Road wheel for a rubber-tracked mower: it runs on the inside of the track's lower run and passes the machine's weight to the ground. 1,200 a year.

The axle is fixed, 20 mm in diameter, 70 mm above the track's inner face. Two sealed bearings, 20 × 47 × 14, sit on it with a 14 mm spacer between their inner rings; their outer rings turn with the wheel. The fork that holds the axle is 96 mm wide inside. The track has two rows of guide lugs, 30 mm tall, with a 40 mm gap between the rows. The wheel runs in that gap and keeps the track from walking off sideways.

Worst load: half of a 280 kg machine on one wheel, about 1,400 N, with knocks. Mud, water and grit are constant.

Cast iron, poured in sand, suits a thick, simple wheel in mud, and 1,200 a year is comfortable for a foundry pattern. The mould parts at mid-width, with 2 degrees of draft each way.

The tread is turned to 140 mm diameter. At 34 mm wide it has 3 mm a side between the guide lugs. The hub must be longer than their 40 mm gap to hold both bearings, so it is 54 mm long but only 61 mm in diameter. The lugs' tips pass it with about 9 mm to spare. A 6 mm web joins it to a rim 7 mm thick at the middle.

Both bearing seats are bored in one pass to 46.98 mm, a tight fit, because the outer rings turn under load. A shoulder with a 40 mm bore stops the bearings at one end, and a circlip groove holds them at the other.

CAD program (CadQuery, mm):

```python
"""Roller."""

import math
import cadquery as cq

ROLLER_R = 70
WHEEL_W, WHEEL_RIM, WHEEL_WEB, WHEEL_HUB_D, WHEEL_HUB_L = 34, 7, 6, 61, 54
BEARING_OD = 47
BEARING_W = 14
BEARING_GAP, BEARING_SEAT, WHEEL_SHOULDER_D = 14, BEARING_OD - 0.02, 40  # N7: the outer rings turn under load
BEARING_END = BEARING_GAP / 2 + BEARING_W
CIRCLIP_GROOVE_D = 49.5
CIRCLIP_GROOVE_W = 1.85
DRAFT, CAST_STOCK = 2, 2.5


def turned(points):
    """A half section (r, z), revolved about z."""
    return cq.Workplane("XZ").polyline(points).close().revolve(360, (0, 0, 0), (0, 1, 0))


def lean(height):
    return height * math.tan(math.radians(DRAFT))


def wheel_casting(r, hub_d, hub_l, rim_w, rim_t, web):
    """A cast wheel, with draft each way from its middle."""
    half = [(r - lean(rim_w / 2), rim_w / 2), (r - rim_t + lean(rim_w / 2), rim_w / 2), (r - rim_t, web / 2), (hub_d / 2 + lean(hub_l / 2), web / 2),
        (hub_d / 2, hub_l / 2), (0, hub_l / 2)]
    wheel = turned([(x, -z) for x, z in half[::-1]] + [(r, 0)] + half)
    return wheel.edges("%CIRCLE").filter(lambda e: abs(abs(e.Center().z) - web / 2) < 0.01).fillet(4)


def wheel_bore():
    """The bore of a wheel: a shoulder, the seat of both bearings, the circlip's groove."""
    end, seat, groove = WHEEL_HUB_L / 2, BEARING_SEAT / 2, BEARING_END + 0.1
    return [(WHEEL_SHOULDER_D / 2, -end), (WHEEL_SHOULDER_D / 2, -BEARING_END), (seat, -BEARING_END), (seat, groove), (CIRCLIP_GROOVE_D / 2, groove),
        (CIRCLIP_GROOVE_D / 2, groove + CIRCLIP_GROOVE_W), (seat, groove + CIRCLIP_GROOVE_W), (seat, end - 1), (seat + 1, end)]


r = ROLLER_R

result = (
    wheel_casting(r + CAST_STOCK, WHEEL_HUB_D, WHEEL_HUB_L, WHEEL_W, WHEEL_RIM + CAST_STOCK, WHEEL_WEB)
    .intersect(cq.Workplane("XY").circle(r).extrude(WHEEL_HUB_L / 2, both=True))  # the tread is turned
    .cut(turned([(0, -WHEEL_HUB_L / 2), *wheel_bore(), (0, WHEEL_HUB_L / 2)]))
)
```
